A lever that lifts a carriage swings 20° each way about a fixed point on a steel wall 2.28 thick. Design that fixed point.

Measured from the wall's face, the lever's near side must run at 13.85. The lever brings its own bronze bush, with a bore of about 10.07. The bush's flange, Ø17 × 2, faces the wall, and its body is 12 long beyond the flange. The wall has one 6.6 hole for an M6 screw from behind. A side cover stands 35 from the wall.

Work with 150 N across the axis, in any direction in the lever's plane. The lever must come off for service without disturbing the wall. It lives in a closed housing with some solvent vapour, and makes about 100,000 slow swings in its life. 200 are needed a year.

One screw from behind and a lever that slips off the front call for a stepped pin. It is turned from 303 stainless, which cuts freely and stands the vapour.

The foot is Ø15.8 and 11.85 long. With the bush's 2 mm flange against it, the lever runs at 13.85. The journal is Ø9.98, a free fit in the bush. A groove at 25.95, Ø8 and 1.1 wide, takes a standard E-clip just 0.1 beyond the bush, so one clip frees the lever at this end. The pin ends at 28.95, inside the 35 available.

The load acts about 7 from the shoulder: 150 × 7 = 1,050 N mm. The Ø5 tap hole reaches into the Ø9.98 journal there, which leaves 1,050 / 91 = 12 MPa. Size is set by the bush, not by strength. The M6 thread in the foot is 10 deep.

The model, in OpenSCAD:

```openscad
// Lever pivot. Screwed to the frame wall

$fn = 96;
eps = 0.01;

PLATE = 2.28;
PITCH = 1.0;  // M6
SHAFT_SHOULDER = 5.5;
ROD_D = 10;
WALL_X = -36;
CRANK_T = 9.53;
CRANK_X = WALL_X - SHAFT_SHOULDER - CRANK_T;  // outer face of the crank, and left end of the carriage
LEVER_X = CRANK_X - 1.1;
BUSH_L = 12;
BUSH_FLANGE = [17, 2];

function tap_drill_depth(depth) = depth + 3 * PITCH;

// Blind tapped hole that goes up from z = 0, with the tap drill's point.
module tapped(d, depth) {
    core = (d - PITCH) / 2;
    deep = tap_drill_depth(depth);
    rotate_extrude()
        polygon([[0, -eps], [d / 2, -eps], [d / 2, depth], [core, depth], [core, deep], [0, deep + 0.6 * core]]);
}

PIVOT_SHOULDER = WALL_X - PLATE - LEVER_X - BUSH_FLANGE[1];
PIVOT_GROOVE = PIVOT_SHOULDER + BUSH_FLANGE[1] + BUSH_L + 0.1;
PIVOT_GROOVE_D = 8;  // groove for DIN 6799 size 8
PIVOT_GROOVE_W = 1.1;
PIVOT_TAP = 10;

r = 7.9;
journal = ROD_D / 2 - 0.01;
groove = PIVOT_GROOVE;
end = PIVOT_GROOVE + 3;

module pivot() {
    difference() {
        rotate_extrude()
            polygon([
                [0, 0], [r - 0.4, 0], [r, 0.4],
                [r, PIVOT_SHOULDER - 0.4], [r - 0.4, PIVOT_SHOULDER], [journal, PIVOT_SHOULDER],
                [journal, groove], [PIVOT_GROOVE_D / 2, groove],
                [PIVOT_GROOVE_D / 2, groove + PIVOT_GROOVE_W], [journal, groove + PIVOT_GROOVE_W],
                [journal, end - 0.6], [journal - 0.6, end], [0, end]
            ]);
        tapped(6, PIVOT_TAP);
    }
}

pivot();
```
